We need 240,000 of these a year, eight to a cylinder. Each one holds an aluminium end cap to the barrel, and also offers the machine builder an M8 female thread in the same place.

Measure from the seat in the cap on which the screw bears. Outward there is a round sink, 13.5 mm wide and 24.3 mm deep, up to the mounting face; nothing may stand above that face. Inward there is an 8.6 mm hole through 8.7 mm of cap, then an M8 thread 19 mm deep in the barrel. The customer's bolt reaches 15 mm in from the mounting face.

Air loads each screw with 590 N, a hard landing of the piston with 1.7 kN for an instant, and we want 4 kN of preload. The cap's cast metal yields at about 90 MPa. The place is hosed down with neutral detergent.

At 240,000 a year, cold heading from wire wastes far less metal than turning. 304 stainless suits the wet place. The M8 thread is rolled on a 7.2 mm blank, and the head is drilled and tapped afterwards.

- The head is 24 mm long and ends 0.3 mm below the mounting face. At 12 mm diameter it leaves room for an M8 thread inside.
- Its foot widens to 13 mm. A plain 12 mm head would press on the cap with about 84 MPa, too near its yield; the foot brings this to 4,000 / 66.6 = 60 MPa.
- The shank is 25 mm long, so 16.3 mm enters the barrel and the tip stays clear of the thread's end.
- The key socket is a double hexagon, 8.1 mm across and 4 mm deep. An M8 bolt passes through it to the thread, which runs from 4 to 17 mm below the head's top.

CAD program (FreeCAD, mm):

```python
"""Cap screw. Stands on the face under its head; the head is tapped M8 for the mountings."""

import math

import FreeCAD as App
import Part
from FreeCAD import Vector

MOUNT_DEPTH = 17
M8 = 8
M8_DRILL = 6.8
HEAD_D, HEAD_L, HEAD_EDGE = 12, 24, 0.4
FOOT_D, FOOT_L, FOOT_EDGE = 13, 2, 0.2  # the head widens at its foot and bears with 60 MPa, where the cap yields at 90
SOCKET_AF, SOCKET_DEPTH = 8.1, 4  # double hexagon for an 8 mm key
HEAD_HOLE_DEPTH = 20
SHANK_L, SHANK_BLANK_D, SHANK_NECK_L = 25, 7.2, 3


def ring_section(*points):
    """Half the section of a round piece, from (radius, z) points."""
    corners = [Vector(r, 0, z) for r, z in points]
    return Part.Face(Part.makePolygon(corners + corners[:1]))


def socket():
    corner = SOCKET_AF / 2 / math.cos(math.radians(30))
    hexagons = []
    for turn in (0, 30):
        angles = [math.radians(turn + 60 * i) for i in range(6)]
        points = [Vector(corner * math.cos(a), corner * math.sin(a), HEAD_L - SOCKET_DEPTH) for a in angles]
        hexagons.append(Part.Face(Part.makePolygon(points + points[:1])).extrude(Vector(0, 0, SOCKET_DEPTH)))
    return hexagons[0].fuse(hexagons[1]).removeSplitter()


def head_outline():
    """(radius, z) from the face that bears on the cap to the top."""
    foot, head = FOOT_D / 2, HEAD_D / 2
    return [(foot - FOOT_EDGE, 0), (foot, FOOT_EDGE), (foot, FOOT_L), (head, FOOT_L + 2 * (foot - head)), (head, HEAD_L - HEAD_EDGE), (head - HEAD_EDGE, HEAD_L)]


tip = (M8 - M8_DRILL) / 2
head = ring_section((0, 0), *head_outline(), (0, HEAD_L)).revolve(Vector(0, 0, 0), Vector(0, 0, 1), 360)
shank = ring_section((0, 0), (SHANK_BLANK_D / 2, 0), (SHANK_BLANK_D / 2, -SHANK_NECK_L), (M8 / 2, -SHANK_NECK_L), (M8 / 2, tip - SHANK_L),
                     (M8 / 2 - tip, -SHANK_L), (0, -SHANK_L)).revolve(Vector(0, 0, 0), Vector(0, 0, 1), 360)
screw = head.fuse(shank).removeSplitter()
screw = screw.cut(socket())
screw = screw.cut(Part.makeCylinder(M8 / 2, MOUNT_DEPTH, Vector(0, 0, HEAD_L - MOUNT_DEPTH)))
screw = screw.cut(Part.makeCylinder(M8_DRILL / 2, HEAD_HOLE_DEPTH, Vector(0, 0, HEAD_L - HEAD_HOLE_DEPTH)))

result = screw.removeSplitter()
Part.show(result)
```
